- Carries one edge of a sheet cover behind the tower of a roof washing machine, and the top of a side panel. It also ties a mast leg to a tower post.
- Both uprights are vertical tubes with 303 mm between their facing sides. The bearer rises 9.7 degrees from mast to tower.
- Cover: 1.5 mm sheet on top, M6 bolts square to the slope at 54 and 249 mm from the mast's face, measured level on the bearer's centre line.
- Side panel: 1.5 mm sheet on the outer flank, one M6 bolt at 79 mm.
- The inside of the bearer cannot be reached once it is welded in.
- Load: cover and panel, under 5 kg. A 150 N hose pull on the mast, 1,194 mm above its foot, reaches the bearers 434 mm above that foot: 206 N along each of the two.
- Outdoors, wet. 20 a year, left and right.

Since nobody can hold a nut inside, the bolts need threads fixed in the wall, and that decides the section. The bearer is 25.4 mm square 304 tube with a 2.5 mm wall. Its 20.4 mm of inner room takes a 14 mm long M6 rivet nut. The countersink for the nut's head is 1 mm deep and leaves 1.5 mm of wall under it.

Strength is no issue: 206 N on 219 mm² is about 1 MPa. The welded ends also make the bearer bend with the mast. At the bearer's height the hose pull puts 150 × (1,194 − 434) / 2 = 57,000 N mm on each leg. Even if the bearer took all of that, its section modulus of 1,480 mm³ would keep the stress under 40 MPa, and 304 yields at about 205 MPa.

The tube is sawn with both ends at 9.7 degrees, parallel to each other, so that each meets its upright flat for welding. The length along the slope is 303 / cos 9.7° = 307 mm.

The panel's hole is drilled in both flanks, although only the outer one gets a nut. One part then fits left and right, and the spare hole vents the tube during welding.

CAD program (CadQuery, mm):

```python
"""Cover bearer. z runs along its centre line from the mast's face up to the tower, and +x points out of its top.
TOWER_X, MAST_X and the x of the bolts are level places along the machine."""

import math
import cadquery as cq

HEAD_TUBE_H = 63.5
MAST_TUBE_H = 44.45
BEARER_TUBE_W, BEARER_TUBE_H, BEARER_TUBE_WALL = 25.4, 25.4, 2.5
RIVET_NUT = {5: (7, 12, 5.5), 6: (9, 14, 6.5), 8: (11, 16.5, 8)}  # hole, length, threaded length
RIVET_SINK = 1  # depth of its countersunk head
TOWER_X = -904
MAST_X = -1261
ROOF_SLOPE = 9.7
BEARER_BOLT_X = -1160
COVER_BOLT_X = (-1185, -990)

BEARER_X = (MAST_X + MAST_TUBE_H / 2, TOWER_X - HEAD_TUBE_H / 2)


def along_roof(x):
    """Distance along a cover bearer to the place x."""
    return (x - BEARER_X[0]) / math.cos(math.radians(ROOF_SLOPE))


def rivet_seat(body, d, plane, origin, points):
    """Countersunk holes for rivet nuts in the wall of the bearer that lies on the given plane."""
    bore = RIVET_NUT[d][0]
    return (
        body.copyWorkplane(cq.Workplane(plane, origin=origin))
        .pushPoints(points)
        .cskHole(bore, bore + 2 * RIVET_SINK, 90, depth=BEARER_TUBE_WALL + 0.5)
    )


length = along_roof(BEARER_X[1])
half_w, half_h = BEARER_TUBE_W / 2, BEARER_TUBE_H / 2
rise = half_w * math.tan(math.radians(ROOF_SLOPE))

# Square tube with both ends mitred to the roof's slope
bore = (
    cq.Workplane("XY", origin=(0, 0, -80))
    .rect(BEARER_TUBE_W - 2 * BEARER_TUBE_WALL, BEARER_TUBE_H - 2 * BEARER_TUBE_WALL)
    .extrude(length + 160)
    .edges("|Z")
    .fillet(1)
)
bearer = (
    cq.Workplane("XZ")
    .polyline([(-half_w, -rise), (half_w, rise), (half_w, length + rise), (-half_w, length - rise)])
    .close()
    .extrude(half_h, both=True)
    .edges("|Z")
    .fillet(BEARER_TUBE_WALL + 1)
    .cut(bore)
)

# Cover bolts in the top, bearer bolts in both sides
bearer = rivet_seat(bearer, 6, "YZ", (half_w, 0, 0), [(0, along_roof(x)) for x in COVER_BOLT_X])
bearer = rivet_seat(bearer, 6, "XZ", (0, -half_h, 0), [(0, along_roof(BEARER_BOLT_X))])
bearer = rivet_seat(bearer, 6, "ZX", (0, half_h, 0), [(along_roof(BEARER_BOLT_X), 0)])

result = bearer
```
